This wall closes the right side of the foot recess in a placement machine and carries one slide of the scrap drawer; 150 a year. Distances: x from the machine's middle, y back from its front, z up from the floor.

The cast base has a front bay whose side is at x = 415 and whose end is at y = 215. Its deck top is at z = 616, its underside at 571. The deck has M5 threads at x = 454.5, y = 95 and 129, shared with a bracket that sits on top of your part. The drawer needs the wall's face at x = 410. Its slide, 300 mm long, starts at y = 141.5 and has M4 threads at y = 171.5 and 411.5, z = 526. A guard switch has M4 threads at y = 168, z = 376 and 404, with a 4 mm lead between them. A tie bar meets the wall at y = 262.5, z = 111 with an M5 thread.

The corner cover ends at y = 36, z = 98.5. The full drawer weighs 10 kg.

Shoes scuff this wall, so I use polished 304 stainless, which has no paint to lose. It is 2 mm sheet, laser cut with all its holes and bent once.

The bend makes a flange 60 mm wide that lies on the deck from y = 38 to 175. Two M5 screws clamp it together with the bracket, and the wall hangs from there, 3 mm clear of the casting.

The bay ends at y = 215, so from y = 205 the top edge steps down to z = 560 and passes under the deck. A tongue runs back to y = 445 at that height, because the slide reaches y = 441.5. Below the tongue the edge slopes forward to y = 277, just behind the tie bar.

Each wall carries half of the drawer, about 50 N, in its own plane, where the sheet is stiff. A 9 mm hole passes the switch's lead.

The part in FreeCAD (millimetres):

```python
"""Right liner."""

import FreeCAD as App
import Part
from FreeCAD import Vector

SIDES = (-1, 1)
UP = Vector(0, 0, 1)
RIGHT = Vector(1, 0, 0)
REAR = Vector(0, 1, 0)
SHEET = 1.5
HEAVY_SHEET = 2
SKIRT = 98.5
DECK = 616
OPENING = 425
RECESS = 410
CORNER_RETURN = 36
DRAWER_Y = 140
SLIDE_Z = 526
CLEARANCE = {4: 4.5, 5: 5.5}


def bores(points, way, d, depth):
    return [Part.makeCylinder(d / 2, depth, at, way) for at in points]


def prism(points, way):
    """A closed outline of points, extruded along way."""
    return Part.Face(Part.makePolygon(points + points[:1])).extrude(way)


def rounded(solid, middle, radius):
    """The solid with a fillet on the edge that has its middle there."""
    edges = [e for e in solid.Edges if e.CenterOfMass.distanceToPoint(middle) < 1e-4]
    return solid.makeFillet(radius, edges)


PILLAR_BRACKET = Vector(OPENING + SHEET, 112, 0)
SLIDE = Vector(RECESS, DRAWER_Y + SHEET, SLIDE_Z)
DRAWER_SWITCH = Vector(RECESS, DRAWER_Y + 28, 390)
BRACKET_SCREWS = [PILLAR_BRACKET + Vector(28, s * 17, DECK) for s in SIDES]
KICK_SCREWS = [Vector(RECESS, 262.5, 111)]
SLIDE_SCREWS = [SLIDE + Vector(0, y, 0) for y in (30, 270)]
DRAWER_SWITCH_SCREWS = [DRAWER_SWITCH + Vector(0, 0, s * 14) for s in SIDES]


def liner():
    near, knee = CORNER_RETURN + 2, DECK - 2 * HEAVY_SHEET

    corners = [(near, SKIRT), (277, SKIRT), (277, 440), (445, 500), (445, 560), (205, 560), (205, knee), (near, knee)]
    plate = prism([Vector(RECESS, y, z) for y, z in corners], RIGHT * HEAVY_SHEET)
    plate = rounded(plate, Vector(RECESS + HEAVY_SHEET / 2, 277, 440), 10)
    plate = rounded(plate, Vector(RECESS + HEAVY_SHEET / 2, 205, 560), 4)

    # Bent sheet, inside radius one thickness
    inner, top = RECESS + HEAVY_SHEET, DECK + HEAVY_SHEET
    path = [(RECESS, knee - 10), (RECESS, top), (470, top), (470, DECK), (inner, DECK), (inner, knee - 10)]
    flange = prism([Vector(x, near, z) for x, z in path], REAR * (175 - near))
    flange = rounded(flange, Vector(RECESS, (near + 175) / 2, top), 2 * HEAVY_SHEET)
    flange = rounded(flange, Vector(inner, (near + 175) / 2, DECK), HEAVY_SHEET)

    holes = bores(BRACKET_SCREWS, UP, CLEARANCE[5], HEAVY_SHEET)
    holes += bores(KICK_SCREWS, RIGHT, CLEARANCE[5], HEAVY_SHEET)
    holes += bores(SLIDE_SCREWS, RIGHT, CLEARANCE[4], HEAVY_SHEET)
    return plate.fuse(flange).removeSplitter().cut(holes)


holes = bores(DRAWER_SWITCH_SCREWS, RIGHT, CLEARANCE[4], HEAVY_SHEET)
holes += bores([DRAWER_SWITCH], RIGHT, 9, HEAVY_SHEET)  # the switch's lead

result = liner().cut(holes)
Part.show(result)
```
